Two cup holders slide along this bar on the lifting frame of a glass robot, one on each side of its middle, and are clamped by hand. Each holder is a square sleeve, 52 mm inside and 90 mm long, with a 290 mm suction cup centred on its length; the cups must reach at least 345 mm from the bar's middle, must not meet, and must not slide off either end. The bar's middle 70 mm is joined to a sleeve on the crossbar. If one vacuum supply fails, a single cup carries 1.23 kN in any direction, its lip 117 mm from the bar's axis. 300 bars a year, used in rain.

A 50 mm square tube slides in the 52 mm sleeves, which can twist on it by only about 3° each way before they are clamped. With a 2.5 mm wall in S355 it stays light, which matters at the end of a boom.

The tube is sawn to 840 mm. Through-holes for 6 mm spring pins lie 14 mm from each end and 100 mm either side of the middle, and the pins stand out as stops. The outer pins let a cup's centre go out to 358 mm; the inner ones stop it at 148 mm, so two 290 mm cups stay 6 mm apart. The 14 mm also leaves the tube's end free for a plug.

With the cup right out, 1.23 kN square to a face bends the tube with about 400 N·m at the joint's edge, near 58 MPa. At the inner pin holes it is about 52 MPa on the reduced section. The worst direction is across the tube's corners, with the lip's 117 mm adding to the lever: about 80 MPa at the joint's edge and 70 MPa in the corners at the inner holes, under a quarter of the 355 MPa at which S355 yields.

The part in CadQuery (millimetres):

```python
"""Upright."""

import cadquery as cq

SIDES = (-1, 1)
UPRIGHT_L = 840
FRAME_WALL = 2.5
UPRIGHT = 50
END_STOP = 14
INNER_STOP = 100
STOP_PIN = 6


def hollow(w, h, wall, length):
    """A cold-formed hollow section to EN 10219, its corners twice the wall."""
    outer = cq.Workplane("XY").box(w, h, length).edges("|Z").fillet(2 * wall)
    inner = (
        cq.Workplane("XY")
        .box(w - 2 * wall, h - 2 * wall, length)
        .edges("|Z")
        .fillet(wall)
    )
    return outer.cut(inner)


stop_pins = (
    cq.Workplane("YZ")
    .pushPoints([(0, s * z) for z in (UPRIGHT_L / 2 - END_STOP, INNER_STOP) for s in SIDES])
    .circle(STOP_PIN / 2)
    .extrude(UPRIGHT, both=True)
)

result = hollow(UPRIGHT, UPRIGHT, FRAME_WALL, UPRIGHT_L).cut(stop_pins)
```
